Please design the top half of a palm-sized quadcopter's body. It covers the electronics, holds four folding arms down and carries the power button. Datum: centre line x = 0, ground z = 0, y aft.

- Lower half: seam at z 15.5, rising to 19 at the nose (y -38.2); tail at y 41; 30 mm wide at the waist.
- Pivot posts, 4.2 mm, at (±23.6, -20) and (±20.3, 32.5), tops at z 19.65 and 20.85. Each has a socket tapering from 2.8 to 2.1 mm, 0.8 deep, and a 1.4 mm screw that rises 2.25 mm past its top.
- Arms: 7.2 mm wide, eyes ending 0.05 below the post tops. Folded, front and rear arms point at each other; they open 118 degrees outward, with a stop at each end.
- Switch plunger: (0, 13.5, 22.2), stroke 0.3.
- Detent springs: one beside each arm's eye, with a nose that clicks into it. The noses must be kept from rising at (±18.4, -19.8) and (±15.1, 32.3), where their tops are at z 18 and 19.2.
- Visor, held between the halves in the nose, whose front has a radius of 43 mm: two eyes, 10.4 by 5.8 mm, at x ±10.6 and z 19, their outer ends tilted up 4 degrees; a bar 2.7 mm high between them at z 18.5; and on the bar a flange 9 mm wide, 3.7 high and 0.9 thick, 1.1 mm behind the nose's front.
- Battery bay of the lower half: runs out through the tail, 16 mm wide, top at z 17.1.
- Folded blades: above z 29, outboard of x = ±12.

A landing lifts an arm with 10 N, 20 mm from its pivot. Yearly need: 200,000.

The shell has to be light, stiff and able to hold screws, so it is ABS, injection moulded with a 1 mm wall and 1 degree of draft. Solid, the raised pads on the shoulders would be 1.9 mm thick and could show sink marks, so they are cored from below to 1 mm, from the boss inward. Beside the boss and in front of it, the pad's own walls leave less than 0.7 mm, which is too thin for the mould's steel, so the pad stays 1.9 mm thick there. Ribs with straight sides would drag in the mould, so those under the pads have 1 degree a side and grow from 0.9 mm to 1.0 mm at their roots. The nose is thicker too: it is 2.9 mm deep, to hold the visor. Look for sink marks there and over and round the bosses on the first mouldings.

Over each pivot a hollow shoulder stands out from the canopy. Its slot follows the arm's sweep, and the slot's two ends are the stops, so they need no extra piece. Inside, a boss rests on the post and a 0.7 mm spigot enters the socket, which locates the shell. The 1.1 mm pilot hole starts at the spigot's tip, so the screw enters it by 2.25 + 0.7 = 2.95 mm. Ribs 6.2 mm long cross the boss at the height of the post's top. They leave the eye 0.05 mm free and take the lift of a landing.

The button is a 6 mm disc on a neck 2.8 mm wide, cut free by a slot of 0.55 mm, so it bends and needs no spring. Its stem ends 0.1 mm over the plunger. The crown stays under z 29 where the blades lie.

The model, in build123d:

```python
"""Upper shell."""

import functools
import math
from bisect import bisect
from itertools import accumulate
from build123d import *

WALL = 1.0
DRAFT, LEAST_DRAFT = 1.0, 0.6
PLAY = 0.1
SIDES = (1, -1)  # left, right
ON_BASE = (Align.CENTER, Align.CENTER, Align.MIN)
UNDER_TOP = (Align.CENTER, Align.CENTER, Align.MAX)
PILOT_D = 1.1
HEAD_SEAT_H = 1.3
PIVOT_SCREW_L = 7
NOSE_Y, NOSE_R, NOSE_T, TAIL_Y = -38.2, 43, 2.9, 41
UNDERSIDE_Z, SEAM_Z, EYE_Z = 13.6, 15.5, 19
SEAM_RAMP = (-34.5, -27)  # the seam falls from the visor's tips to the front hinges
CANOPY_ROWS = [
    (-40, 15.7, 19.6, 6.0, 2.2, 1.9, 4.4),
    (-35, 16.7, 22.3, 5.2, 2.4, 1.7, 5.2),
    (-30, 17.5, 24.4, 4.2, 3.0, 1.5, 6.3),
    (-24, 18.3, 26.5, 3.6, 4.2, 0.8, 8.0),
    (-18, 18.7, 27.9, 3.2, 5.0, 0.0, 9.0),
    (-12, 18.7, 28.5, 2.8, 5.4, 0.0, 9.0),
    (-6, 17.0, 29.0, 2.6, 5.4, 0.0, 9.0),
    (0, 15.4, 29.4, 2.5, 5.4, 0.0, 9.0),
    (8, 15.0, 29.7, 2.5, 5.4, 0.0, 9.0),
    (20, 15.0, 29.8, 2.5, 5.4, 0.0, 9.0),
    (30, 15.0, 29.5, 2.5, 5.4, 0.0, 9.0),
    (37, 14.8, 28.8, 2.5, 5.4, 0.0, 9.0),
    (42, 13.2, 26.4, 2.5, 5.4, 0.0, 9.0),
]
HULL_ROWS = [
    (-40, 17.4, 5.0, 2.0, 1.2, 4.6),
    (-35, 14.8, 5.0, 2.0, 0.3, 4.6),
    (-30, 13.2, 7.0, 2.2, 0.0, 4.6),
    (-24, 12.9, 13.0, 2.5, 0.0, 4.6),
    (0, 12.9, 14.0, 2.5, 0.0, 4.6),
    (42, 12.9, 14.0, 2.5, 0.0, 4.6),
]
BROW_W, SKIN_STEP, SKIN_PAST = 5.5, 2, 0.5
PANEL_FRONT, PANEL_REAR, PANEL_H = -8.2, 31.3, 0.4
PANEL_HALF = (10.2, 8.8, 8.4)  # front, middle, rear
BUTTON_Y, BUTTON_D, BUTTON_NECK, BUTTON_ROOT_Y, BUTTON_SLOT = 15.3, 6.0, 2.8, 21.3, 0.55
BUTTON_TOP_Z = 30.2
STEM_Y, STEM_D = 13.5, 2.0
EYE_X, EYE_A, EYE_B, EYE_TILT = 10.6, 5.2, 2.9, 4
BAR_Z, BAR_H = 18.5, 2.7
VISOR_T = 2.0
FLANGE_W, FLANGE_H, FLANGE_T = 9, 3.7, 0.9
FOLD = 118
FRONT_PIVOT, REAR_PIVOT = (23.6, -20), (20.3, 32.5)
FRONT_FOLDED, REAR_FOLDED = 2, 2.5  # the folded arms splay by these angles
FRONT_ARM_Z, REAR_ARM_Z = 15.6, 16.8
FORK_R, FORK_REACH = 5.7, 15
FRONT_SHOULDER_T, REAR_SHOULDER_T, SHOULDER_ROUND = 3.1, 3.9, 1.2
PAD_W, PAD_OUT, PAD_H = 6.2, 3.6, 0.9
PAD_CORE_X = -1.8  # the pads are cored from here inward; further out the boss leaves no room for steel
REAR_DISC_Z = 14.1
POST_D = 4.2
END_FLOAT = 0.1
SPIGOT_D, SPIGOT_TIP_D, SPIGOT_L, THRUST_RIB_L, THRUST_RIB_T = 2.7, 2.1, 0.7, 6.2, 0.9
LEAF_H = 3.0
LEAF_Z = -0.6
GUIDE_Y = (4.55, 5.8)
ARM_L = 20
ARM_W = 7.2
ROOT_H = 4.0
BAY_X = 7.0
BAY_Z = 16.1
BOARD = (26, 40, 0.8)
BOARD_Z = 19.5
BOARD_TOP = BOARD_Z + BOARD[2]
SWITCH_H = 1.9
STEM_GAP = 0.1


def tan(angle):
    return math.tan(math.radians(angle))


def polar(r, angle):
    return r * math.cos(math.radians(angle)), r * math.sin(math.radians(angle))


def block(x0, x1, y0, y1, z0, z1):
    return Solid.make_box(abs(x1 - x0), abs(y1 - y0), abs(z1 - z0), Plane((min(x0, x1), min(y0, y1), min(z0, z1))))


def pilot(depth):
    """The hole for a thread-forming screw, from its mouth at z = 0 along +z."""
    taper = depth / 2 * tan(LEAST_DRAFT)
    return Solid.make_cone(PILOT_D / 2 + taper, PILOT_D / 2 - taper, depth)


def both(shape):
    """The shape and its mirror image on the other side of the craft."""
    return [shape, shape.mirror(Plane.YZ)]


def between(rows, y):
    """A row at y, on curves through the given rows that never overshoot them."""
    rates = [[(v - u) / (b[0] - a[0]) for u, v in zip(a, b)] for a, b in zip(rows, rows[1:])]
    slopes = [rates[0], *([2 * p * q / (p + q) if p * q > 0 else 0 for p, q in zip(a, b)] for a, b in zip(rates, rates[1:])), rates[-1]]
    k = min(max(bisect([r[0] for r in rows], y) - 1, 0), len(rows) - 2)
    h = rows[k + 1][0] - rows[k][0]
    t = (y - rows[k][0]) / h
    return [(1 + 2 * t) * (1 - t) ** 2 * a + t * (1 - t) ** 2 * h * p + t * t * (3 - 2 * t) * b + t * t * (t - 1) * h * q
            for a, b, p, q in zip(rows[k], rows[k + 1], slopes[k], slopes[k + 1])][1:]


def seam_z(y):
    return SEAM_Z + (EYE_Z - SEAM_Z) * min(max((SEAM_RAMP[1] - y) / (SEAM_RAMP[1] - SEAM_RAMP[0]), 0), 1)


@functools.cache
def half_section(y, side, count=16):
    """Points at even steps from the seam to the middle of the canopy (side 1) or of the underside (side -1)."""
    half, *row = between(CANOPY_ROWS, y)
    crown, across, upward, brow, brow_x = row if side > 0 else between(HULL_ROWS, y)
    base = (seam_z(y - 1) + seam_z(y + 1)) / 2 - side * SKIN_PAST
    high, fine = abs(crown - base), []
    for k in range(601):
        turn = math.pi / 4 * (1 - math.cos(math.pi * k / 600))
        rise = math.sin(turn) ** (2 / upward)
        x = (half - tan(DRAFT) * high * rise) * max(math.cos(turn), 0) ** (2 / across) * (k < 600)
        over = min(max((x - brow_x) / BROW_W, 0), 1)
        fine.append(Vector(x, 0, base + side * (high + brow * over * over * (3 - 2 * over)) * rise))
    run = [0, *accumulate((b - a).length for a, b in zip(fine, fine[1:]))]
    spots = [(bisect(run, s := run[-1] * k / count) - 1, s) for k in range(1, count)]
    return [fine[0], *(fine[i] + (fine[i + 1] - fine[i]) * ((s - run[i]) / (run[i + 1] - run[i])) for i, s in spots), fine[-1]]


def section(y, side, depth):
    """The outline across the body at y, depth under its surface."""
    points, ahead, behind = (half_section(y + step, side) for step in (0, -0.5, 0.5))
    ring = [points[0] - Vector(0, 0, side), *points, Vector(-points[-2].X, 0, points[-2].Z)]
    half = []
    for before, p, after, a, b in zip(ring, points, ring[2:], ahead, behind):
        normal = Vector(side * (after - before).Z, 0, -side * (after - before).X).normalized() if half else Vector(1, 0, 0)
        half.append(p - normal * depth * math.hypot(1, normal.dot(b - a)) + Vector(0, y, 0))
    half[0] -= Vector(0, 0, side * depth / 4)
    whole = half + [Vector(-p.X, y, p.Z) for p in half[-2::-1]]
    ways = [Vector(-tan(DRAFT), 0, way * side) * (half[1] - half[0]).length for way in (1, -1)]
    return Wire([Edge.make_spline(whole, ways, parameters=list(range(len(whole))), scale=False), Edge.make_line(whole[-1], whole[0])])


@functools.cache
def lofted(side, depth=0.0, first=CANOPY_ROWS[0][0], last=CANOPY_ROWS[-1][0]):
    return Solid.make_loft([section(y, side, depth) for y in range(first, last + 1, SKIN_STEP)])


def nose_round(depth):
    """All that lies further than depth behind the nose's curved front."""
    return Solid.make_cylinder(NOSE_R - depth, 40, Plane((0, NOSE_Y + NOSE_R, 0)))


@functools.cache
def plan(side, depth=0.0):
    """The bounds of the curved nose and of the drafted tail."""
    with BuildPart() as bounds:
        with BuildSketch(Plane.YZ):
            tail = [(TAIL_Y - depth - side * (z - SEAM_Z) * tan(DRAFT), z) for z in (0, 40)]
            Polygon((NOSE_Y + NOSE_R, 0), *tail, (NOSE_Y + NOSE_R, 40), align=None)
        extrude(amount=NOSE_R + 1, both=True)
        add(nose_round(min(depth / WALL, 1) * NOSE_T) & block(-50, 50, -50, NOSE_Y + NOSE_R, 0, 40))
    return bounds.part


@functools.cache
def skin(side, depth=0.0):
    """The canopy or the underside as a solid, depth under its surface."""
    body = lofted(side, depth) & plan(side, depth)
    return body if side > 0 else body & block(-50, 50, -50, 50, UNDERSIDE_Z + depth, 40)


@functools.cache
def past_seam(side, reach=60):
    """All that lies above the seam (side 1) or under it (side -1)."""
    with BuildPart() as part:
        with BuildSketch(Plane.YZ):
            line = [(-reach, EYE_Z), (SEAM_RAMP[0], EYE_Z), (SEAM_RAMP[1], SEAM_Z), (reach, SEAM_Z)]
            Polygon(*[*line, (reach, side * reach), (-reach, side * reach)][::side], align=None)
        extrude(amount=reach, both=True)
    return part.part


def panel_prism(inset=0.0):
    front, middle, rear = PANEL_HALF
    with BuildPart() as prism:
        with BuildSketch(Plane.XY.offset(24)) as outline:
            with BuildLine():
                y0, y1 = PANEL_FRONT + inset, PANEL_REAR - inset
                for s in SIDES:
                    ThreePointArc((s * (front - inset), y0), (s * (middle - inset), (y0 + y1) / 2), (s * (rear - inset), y1))
                Line((front - inset, y0), (inset - front, y0))
                Line((rear - inset, y1), (inset - rear, y1))
            make_face()
            fillet(outline.vertices(), 2.4 - inset)
        extrude(amount=10)
    return prism.part


def visor_outline(gap=0.0):
    """Two eyes and the bar between them, seen from the front."""
    with BuildSketch(Plane.XZ) as outline:
        for s in SIDES:
            with Locations((s * EYE_X, EYE_Z)):
                Ellipse(EYE_A + gap, EYE_B + gap, rotation=s * EYE_TILT)
        with Locations((0, BAR_Z)):
            Rectangle(2 * EYE_X, BAR_H + 2 * gap)
        fillet([v for v in outline.vertices() if abs(v.X) < EYE_X], 4 - gap)
    return outline.sketch


@functools.cache
def visor_seat():
    """The window in the nose and the groove behind it for the visor's flange."""
    with BuildPart() as window:
        extrude(visor_outline(PLAY), amount=42)
        add(nose_round(NOSE_T + PLAY), mode=Mode.SUBTRACT)
        add(flange(PLAY))
    return window.part


def flange(gap=0.0):
    width, high = FLANGE_W / 2 + gap, FLANGE_H / 2 + gap
    return (block(-width, width, -42, 0, BAR_Z - high, BAR_Z + high) & nose_round(VISOR_T - FLANGE_T - gap / 2)) - nose_round(VISOR_T + gap / 2)


class Hinge:
    """One corner. hand is 1 where the arm opens clockwise, seen from above, -1 where it opens the other way."""

    def __init__(self, end, side):
        front = end == "front"
        self.name, self.side, self.hand = f"{end} {'left' if side > 0 else 'right'}", side, side if front else -side
        x, self.y = FRONT_PIVOT if front else REAR_PIVOT
        self.x, self.z = side * x, FRONT_ARM_Z if front else REAR_ARM_Z
        self.disc_z = UNDERSIDE_Z if front else REAR_DISC_Z
        self.folded = 90 - side * FRONT_FOLDED if front else side * REAR_FOLDED - 90
        self.fork = Location((self.x, self.y, 0), (0, 0, self.folded - self.hand * FOLD))  # x along the open arm
        self.arm = Location((self.x, self.y, self.z), (0, 0, self.folded))
        self.pod = self.arm * Pos(ARM_L, 0, 0)
        self.post_z, self.slot_z = self.z + ROOT_H + END_FLOAT / 2, self.z + ROOT_H + 0.15
        self.top_z = self.slot_z + (FRONT_SHOULDER_T if front else REAR_SHOULDER_T)
        self.seat_z = self.z - FRONT_ARM_Z + UNDERSIDE_Z + HEAD_SEAT_H
        self.spring = self.arm * Pos(0, 0, LEAF_Z + LEAF_H / 2) * Rot(90 - 90 * self.hand, 0, 0)


HINGES = FRONT_LEFT, FRONT_RIGHT, REAR_LEFT, REAR_RIGHT = [Hinge(end, side) for end in ("front", "rear") for side in SIDES]
LEFT_HINGES = (FRONT_LEFT, REAR_LEFT)


def fork_outline(z, inset=0.0):
    with BuildSketch(Plane.XY.offset(z)) as outline:
        Circle(FORK_R - inset)
        Rectangle(FORK_REACH, 2 * (FORK_R - inset), align=(Align.MAX, Align.CENTER))
    return outline.sketch


def shoulder(hinge, inset=0.0):
    """The upper half of a fork with its raised pad; with an inset, the room inside."""
    low = SEAM_Z - inset
    with BuildPart() as part:
        extrude(fork_outline(low, inset), amount=hinge.top_z - inset - low, taper=DRAFT)
        fillet(part.edges().group_by(Axis.Z)[-1], SHOULDER_ROUND - 0.7 * inset)
        with BuildSketch(Plane.XY.offset(hinge.top_z - inset)) as pad:
            with Locations((PAD_OUT - inset, 0)):
                Rectangle(FORK_REACH, PAD_W - 2 * inset, align=(Align.MAX, Align.CENTER))
            fillet(pad.vertices().group_by(Axis.X)[-1], 2.4 - inset)
        if not inset:
            extrude(amount=PAD_H)
            fillet(part.edges().group_by(Axis.Z)[-1], 0.7)
    return hinge.fork * part.part


def pad_core(hinge):
    """Cores the shoulder's raised pad from below, to an even wall."""
    with BuildPart() as core:
        with BuildSketch(Plane.XY.offset(hinge.top_z - 1.5 * WALL)):
            with Locations((PAD_CORE_X, 0)):
                Rectangle(FORK_REACH, PAD_W - 2 * WALL, align=(Align.MAX, Align.CENTER))
        extrude(amount=WALL / 2 + PAD_H, taper=DRAFT)
    return hinge.fork * core.part


def thrust_rib(high):
    """A drafted rib, from its lower edge at z = 0."""
    with BuildPart() as rib:
        with BuildSketch():
            Rectangle(THRUST_RIB_L, THRUST_RIB_T)
        extrude(amount=high, taper=-DRAFT)
    return rib.part


def swing_slot(hinge):
    """The room that the arm sweeps in its fork. The slot's two ends are the stops."""
    half, far = ARM_W / 2 + 0.03, 10
    root, along = Vector(polar(half, FOLD + 90)), Vector(polar(far, FOLD))
    corners = [(0, -half), (far, -half), (far, far), tuple(root + along)[:2], tuple(root)[:2]]
    with BuildPart() as part:
        with BuildSketch(Plane.XY.offset(hinge.z)):
            Polygon(*[(x, hinge.hand * y) for x, y in corners][:: hinge.hand], align=None)
        outline = part.pending_faces[0]
        extrude(amount=hinge.slot_z - hinge.z, taper=DRAFT)
        extrude(outline, amount=hinge.z - SEAM_Z + 1, dir=(0, 0, -1))
    return hinge.fork * part.part


def spring_keeper(hinge):
    """Hangs from the shoulder and keeps the detent spring's nose down."""
    low = LEAF_Z + LEAF_H + 1.5 * PLAY
    with BuildPart() as keeper:
        with Locations((0, hinge.hand * sum(GUIDE_Y) / 2, low)):
            Cone(0.6, 0.7, hinge.top_z - PLAY / 2 - hinge.z - low, align=ON_BASE)
    return hinge.arm * keeper.part


def button_outline(grow=0.0):
    with BuildSketch(Plane.XY.offset(BUTTON_TOP_Z - 3)) as outline:
        with Locations((0, BUTTON_Y)):
            Circle(BUTTON_D / 2 + grow)
            Rectangle(BUTTON_NECK + 2 * grow, BUTTON_ROOT_Y - BUTTON_Y + (not grow), align=(Align.CENTER, Align.MIN))
    return outline.sketch


def tail_notch():
    return block(-BAY_X - WALL - PLAY, BAY_X + WALL + PLAY, TAIL_Y - 3, TAIL_Y + 2, SEAM_Z - 1, BAY_Z + WALL + PLAY)


@functools.cache
def make_upper_shell():
    panel_rows = dict(first=-12, last=34)
    with BuildPart() as shell:
        # Canopy with its raised panel, and the four shoulders
        add(skin(1))
        add(lofted(1, -PANEL_H, **panel_rows) & panel_prism())
        add([part for hinge in LEFT_HINGES for part in both(shoulder(hinge))])
        add(past_seam(1), mode=Mode.INTERSECT)
        # Hollowed to a wall of about 1 mm; the nose, and the pads round their bosses, stay thicker
        add(skin(1, WALL), mode=Mode.SUBTRACT)
        add(lofted(1, WALL / 2, **panel_rows) & panel_prism(WALL), mode=Mode.SUBTRACT)
        add([part for hinge in LEFT_HINGES for part in both(shoulder(hinge, WALL))], mode=Mode.SUBTRACT)
        add([part for hinge in LEFT_HINGES for part in both(pad_core(hinge))], mode=Mode.SUBTRACT)
        add([part for hinge in LEFT_HINGES for part in both(swing_slot(hinge))], mode=Mode.SUBTRACT)
        # Each shoulder has a boss whose spigot enters the pivot post, and whose ribs hold the arm's eye down
        for hinge in HINGES:
            high = hinge.top_z - PLAY / 2 - hinge.post_z  # just into the roof of the cored pad
            rib = thrust_rib(high)
            with Locations(hinge.fork * Pos(0, 0, hinge.post_z)):
                Cone(POST_D / 2, POST_D / 2 + high * tan(DRAFT), high, align=ON_BASE)
                with PolarLocations(0, 2, 0, 180):
                    add(rib)
                Cone(SPIGOT_TIP_D / 2, SPIGOT_D / 2, SPIGOT_L, align=UNDER_TOP)
                with Locations((0, 0, -SPIGOT_L)):
                    add(pilot(hinge.seat_z + PIVOT_SCREW_L + 0.7 - hinge.post_z + SPIGOT_L), mode=Mode.SUBTRACT)
        add([spring_keeper(hinge) for hinge in HINGES])
        # Visor window and battery bay
        add([visor_seat(), tail_notch()], mode=Mode.SUBTRACT)
        # Button tongue with its power sign
        extrude(button_outline(BUTTON_SLOT) - button_outline(), amount=5, mode=Mode.SUBTRACT)
        with BuildSketch(Plane.XY.offset(BUTTON_TOP_Z - 0.3)):
            with Locations((0, BUTTON_Y)):
                Circle(1.9)
                Circle(1.4, mode=Mode.SUBTRACT)
                Rectangle(1.7, 3, align=(Align.CENTER, Align.MIN), mode=Mode.SUBTRACT)
                Rectangle(0.5, 2.1, align=(Align.CENTER, Align.MIN))
        extrude(amount=1, mode=Mode.SUBTRACT)
        stem_z = BOARD_TOP + SWITCH_H + STEM_GAP
        with Locations((0, STEM_Y, stem_z)):
            Cone(STEM_D / 2, STEM_D / 2 + 0.1, BUTTON_TOP_Z - 0.6 - stem_z, align=ON_BASE)
    return shell.part


result = make_upper_shell()
```
